In a vacuum oven, a control probe and the bulb of a safety thermostat must both read the temperature of the heated chamber roof. This part links them to it.
- Both probes are 4.8 mm thick and run forward from the back wall, 30 mm apart, with their axes 14 mm below the roof.
- The bulb's sensing length lies 41 to 106 mm from the back wall; the control probe ends at 96 mm.
- A flat strap presses both probes upward against the part, with one M3 screw midway between them.
- It works in vacuum down to 0.013 mbar and at up to 220 °C, where no air carries heat and trapped gas would slow pumping.
- The roof is 2.66 mm stainless 304.
- Goods on the upper shelf reach to 62 mm below the roof.
- 150 a year.

In vacuum a probe that hangs free follows the wall mostly by radiation, so it lags. The seat gives both probes a metal path to the roof.

It is a small channel, cut and bent from 1.9 mm stainless 304, with its two legs welded to the roof. The legs are 11.6 mm high: 14 mm less half a probe. The flat back then just touches the probes where they already run, without bending them.

The channel is 44 mm wide. That leaves 36.4 mm of flat between the bends, so the probes, 15 mm either side of the middle, bear on flat metal. Along the probes it measures 30 mm. Centred 75 mm from the back wall, it covers 60 to 90 mm, where both can be gripped.

One M3 thread in the middle serves the strap. The sheet gives it 1.9 / 0.5 = 3.8 turns, enough for a light clamp. Both ends of the channel stay open, so no gas is trapped behind it.

CAD program (OpenSCAD, mm):

```openscad
// Probe seat. Its legs are welded to the heated roof, so that the probes follow the wall under vacuum.
// Drawn upside down: the probes bear on z = 0, and the roof is at z = -11.6.

$fn = 96;
eps = 0.01;

GA14 = 1.9;

PROBE_D = 4.8;
PROBE_DROP = 14;
SEAT_W = 44;
SEAT_L = 30;

// A rectangle down from y = 0, its two upper corners rounded.
module round_top(w, depth, r) {
    hull() {
        for (side = [-1, 1])
            translate([side * (w / 2 - r), -r])
                circle(r);
        translate([-w / 2, -depth])
            square([w, depth - r]);
    }
}

// A channel along y, its back on z = 0 and its legs down.
module channel(w, length, depth, t) {
    rotate([90, 0, 0])
        linear_extrude(length, center = true)
            difference() {
                round_top(w, depth, 2 * t);
                translate([0, -t])
                    round_top(w - 2 * t, depth - t + eps, t);
            }
}

// Drills along z, to subtract: depth is shared out to both sides of each point.
module holes(d, points, depth = 8) {
    for (p = points)
        translate(p)
            cylinder(d = d, h = depth, center = true);
}

difference() {
    channel(SEAT_W, SEAT_L, PROBE_DROP - PROBE_D / 2, GA14);
    holes(3, [[0, 0, 0]]);
}
```
